Along each side of a model tender's rear deck runs a fine handrail, 100,000 a year. It passes through three turned posts 13 mm apart, each with a 1.3 mm ball that has a 0.6 mm cross hole 1.8 mm above the deck. The last post stands 2.3 mm ahead of the deck's rear edge, which the rail must not pass. The posts are threaded on the rail before all four are planted and glued together, so the rail also lines up their holes. At the rear it should finish by turning in toward the middle of the deck. It is touched by fingers but carries no load.

Drawn brass wire, cut and bent once, is all this needs. At 0.5 mm it slides through the 0.6 mm holes, yet keeps them in line while the posts are planted.

One end stays straight, so the three posts can be threaded from there. It finishes level with the front of the first ball. The other end turns through a right angle just behind the last ball and runs inward, 2.2 mm from the rail's centreline. That turn keeps the posts from sliding off the rear while they are carried to the deck.

The bend's centreline radius is 0.8 mm, which leaves 0.55 mm inside, a little over one wire diameter, so the brass isn't overstrained. The outside of the turn stays 0.7 mm short of the deck's edge.

The part in CadQuery (millimetres):

```python
"""Handrail."""

import cadquery as cq

WIRE_D = 0.5
HANDRAIL_L, HANDRAIL_R, HANDRAIL_END = 27.6, 0.8, 2.2

x_end = HANDRAIL_L + HANDRAIL_R / 2

path = (
    cq.Workplane("XY")
    .moveTo(0, 0)
    .lineTo(x_end - HANDRAIL_R, 0)
    .tangentArcPoint((x_end, HANDRAIL_R), relative=False)
    .lineTo(x_end, HANDRAIL_END)
)

rail = cq.Workplane("YZ").circle(WIRE_D / 2).sweep(path)

result = rail
```
